A servo rotor has to be balanced after its magnets are on, and its stacked core needs a firm end stop at the rear. One part does both, though for balance it is only the rear of two planes: the core is 150 mm long, and a like ring at its front is the other. 3,000 are needed a year.

Taking the core's rear face as datum:
- The shaft's seat there is ground to 48.04 mm and is 6 mm long.
- The rear bearing begins 12 mm behind the datum.
- The core is 90 mm across, with magnets outside that diameter. Steel must keep off the magnets' ends.
- Balancing adds mass; nothing may be drilled from core or magnets.
- Top speed 2,000 rpm, beside a hot winding.

Balancing by adding mass calls for places to put it, all round and far out. The ring has twelve 6 mm holes on a 72 mm circle for balancing putty, each of about 170 mm³.

It is turned from hollow bar in free-cutting steel, since the part is only a bore, two faces and a rim, then drilled and blackened. The 48 mm bore is 0.04 mm under the shaft's seat, so the ring presses on and stays against the core without a screw. Half-millimetre chamfers lead it on.

At 6 mm thick it fills the seat and leaves 6 mm to the bearing. The 85 mm rim stays 2.5 mm inside the core's edge, away from the magnets, and leaves 3.5 mm of steel outside the holes.

CAD program (FreeCAD, mm):

```python
"""Rear balance ring."""

import math
import FreeCAD as App
import Part
from FreeCAD import Vector

LEAD_IN = 0.5


def circle_of(diameter, count, start=0):
    angles = [math.radians(start + 360 * k / count) for k in range(count)]
    return [(diameter / 2 * math.cos(a), diameter / 2 * math.sin(a)) for a in angles]


BALANCE_D, BALANCE_T, BALANCE_HOLE_D, BALANCE_HOLES = 85, 6, 6, circle_of(72, 12)
REAR_RING_BORE = 48


def spin(points):
    """Revolves a half section of (radius, z) corners."""
    corners = [Vector(x, 0, z) for x, z in points]
    face = Part.Face(Part.makePolygon(corners + corners[:1]))
    return face.revolve(Vector(0, 0, 0), Vector(0, 0, 1), 360)


def holes(spots, diameter, start, end):
    """Round holes from start up to end."""
    return [Part.makeCylinder(diameter / 2, end - start, Vector(x, y, start)) for x, y in spots]


bore = REAR_RING_BORE

r, rim, e = bore / 2, BALANCE_D / 2, LEAD_IN
ring = spin([(r + e, 0), (rim - e, 0), (rim, e), (rim, BALANCE_T - e), (rim - e, BALANCE_T), (r + e, BALANCE_T), (r, BALANCE_T - e), (r, e)])
ring = ring.cut(holes(BALANCE_HOLES, BALANCE_HOLE_D, 0, BALANCE_T))

result = ring
Part.show(result)
```
